Where the flue leaves the curved roof of a garden pizza oven, a piece must make a level seat for the removable chimney and cover the hole.

What it meets, measured from the flue's axis and the roof's crown:
- the roof, an arc of 252 mm outside radius, running straight from front to back, with a 66 mm hole on the flue's axis;
- an upright flue tube, 63.5 mm outside, fixed to this piece;
- the chimney's foot, a ring of 74 mm diameter, which needs a flat, level face.

A 40 N push at the chimney's top, 344 mm above the seat, comes down the flue tube. The tube is also held by the inner roof, about 30 mm below the seat, so this piece must pass about 500 N sideways into the outer roof. Hot flue, rain. 50,000 are needed a year.

I draw a shallow square cover from 0.8 mm DC01 and trim its walls to the roof's curve. The flat top lies 6 mm above the crown. It is 112 mm square, so the 74 mm ring has 19 mm of sheet outside it on every side.

The walls are 6 mm high over the crown and about 12 mm at the two sides, where the roof has fallen away. Their edge follows the 252 mm radius, so it sits on the roof all round and can be stitched to it by TIG. The push then passes through the flat top and into the roof as shear: over the four 112 mm sides, 500 N is little.

The hole is 63.85 mm, only 0.35 mm over the tube. That keeps the tube upright for welding and leaves no gap to fill. The 66 mm roof hole is well covered.

The inside radius of 2 mm at the top and the 4 mm corners suit such a shallow draw. Stove paint follows after welding.

The part in CadQuery (millimetres):

```python
"""Saddle, drawn upside down: the seat's face is at z = 0 on the flue's axis, the walls rise along +Z, and the roof's crown is at z = 6."""

import cadquery as cq

SKIN = 0.8
DRAW_R = 2
AXIS_Z = 132
ARCH_R = 252
SADDLE = 112
SADDLE_Z = 390
SADDLE_CORNER = 4
SADDLE_DEPTH = 14
FLUE_HOLE = 63.85


def cup(size, corner, depth, inset=0):
    """What lies within the outside of a shallow drawn cover, or with inset=SKIN within its inside."""
    return (
        cq.Workplane("XY", origin=(0, 0, inset))
        .rect(size - 2 * inset, size - 2 * inset)
        .extrude(depth - inset)
        .edges("|Z")
        .fillet(corner - inset)
        .faces("<Z")
        .edges()
        .fillet(DRAW_R + SKIN - inset)
    )


arch = (
    cq.Workplane("XZ", origin=(0, 0, SADDLE_Z - AXIS_Z))
    .circle(ARCH_R)
    .extrude(SADDLE, both=True)
)

result = (
    cup(SADDLE, SADDLE_CORNER, SADDLE_DEPTH)
    .cut(cup(SADDLE, SADDLE_CORNER, SADDLE_DEPTH, SKIN))
    .cut(arch)
    .faces("<Z")
    .workplane(origin=(0, 0, 0))
    .hole(FLUE_HOLE)
)
```
